The hoist housing needs a floor that carries the electrics. Positions are from its middle, x to the rear, y to the far side, in mm.

- It hangs from the gearbox plate's lower edge: M8 threads at x −211, −126 and −41, y 57.
- End panels, 500 apart over their outer faces and 394 wide, stand on it: M5 nuts at x −236, y ±103, and at x 236, y −103, 0 and 103.
- Servo drive, 2.6 kg, at (114, −140), M5 feet 130 x 60. Shunt unit at (179, 100), M5 feet 40 x 90.
- Terminal rail: M4 at x −203 and 23, y −135. Circuit board at (64, −20) on four standoffs, 130 x 90. M5 earth stud at (−144, −44).

The electrics weigh about 5 kg. The floor must conduct, as the earth stud bonds the housing. It comes off downward for service. 60 a year.

Everything bolts to one plane, so a flat sheet does it: 5052 aluminium, 500 x 394 mm, laser cut with all its holes in one go. There are no bends; the end panels' flanges stiffen the two short edges.

It is 3 mm thick. The M8 screws span only 170 mm near the front, and the drive's middle is 155 mm behind the last of them and 197 mm to the side, so 251 mm away. With all the weight there, the moment is 5 x 9.81 x 251 = 12,300 N mm. If only the metal between the outer screws bears it, 170 - 2 x 9 = 152 mm, that is 12,300 / (152 x 3² / 6) = 54 MPa; 5052-H32 yields at about 160 MPa. Stress would allow less, but 3 mm is 3.4 times as stiff as 2 mm, and the drive hangs well off the line of support.

The 9 mm holes for the M8 screws give half a millimetre each way, so floor and panels can be squared up before tightening. The board's standoffs are pressed into 4.2 mm holes.

The sheet is left bright. Paint would insulate the earth stud and the panels.

CAD program (OpenSCAD, mm):

```openscad
// Hoist floor.

$fn = 96;

Y_HANGER_BOLT = 57;
X_SPROCKET = 210;
X_FRONT = 116;
X_REAR = 616;
HOIST_HALF = 197;
X_HOIST = (X_FRONT + X_REAR) / 2;
FLOOR = 3;
X_FLANGE_SCREW = (X_REAR - X_FRONT) / 2 - 14;
FRONT_SCREWS = [-103, 103];
REAR_SCREWS = [-103, 0, 103];
PLATE_FOOT_SCREWS = [-55, 30, 115];
X_RAIL = 276;
Y_RAIL = -135;
RAIL_SCREWS = [-113, 113];
DRIVE_AT = [480, -140];
DRIVE_FEET = [130, 60];
EARTH_AT = [222, -44];
REGEN_AT = [545, 100];
REGEN_FEET = [40, 90];
BOARD_AT = [430, -20];
BOARD_FEET = [130, 90];
SIDES = [-1, 1];
CORNER_R = 2;

function corners_of(size, centre) =
    [for (i = SIDES, j = SIDES) centre + [i * size[0] / 2, j * size[1] / 2]];

module round_holes(points, diameter) {
    for (p = points)
        translate(p)
            circle(d = diameter);
}

FLOOR_SCREWS = concat(
    [for (y = FRONT_SCREWS) [-X_FLANGE_SCREW, y]],
    [for (y = REAR_SCREWS) [X_FLANGE_SCREW, y]]
);

module from_middle() {
    translate([-X_HOIST, 0])
        children();
}

linear_extrude(height = FLOOR)
    difference() {
        offset(r = CORNER_R)
            square([X_REAR - X_FRONT - 2 * CORNER_R, 2 * HOIST_HALF - 2 * CORNER_R], center = true);

        round_holes(FLOOR_SCREWS, 5.5);
        from_middle() {
            round_holes(concat(corners_of(DRIVE_FEET, DRIVE_AT), corners_of(REGEN_FEET, REGEN_AT), [EARTH_AT]), 5.5);
            round_holes([for (x = PLATE_FOOT_SCREWS) [X_SPROCKET + x, Y_HANGER_BOLT]], 9);
            round_holes([for (x = RAIL_SCREWS) [X_RAIL + x, Y_RAIL]], 4.5);
            round_holes(corners_of(BOARD_FEET, BOARD_AT), 4.2);
        }
    }
```
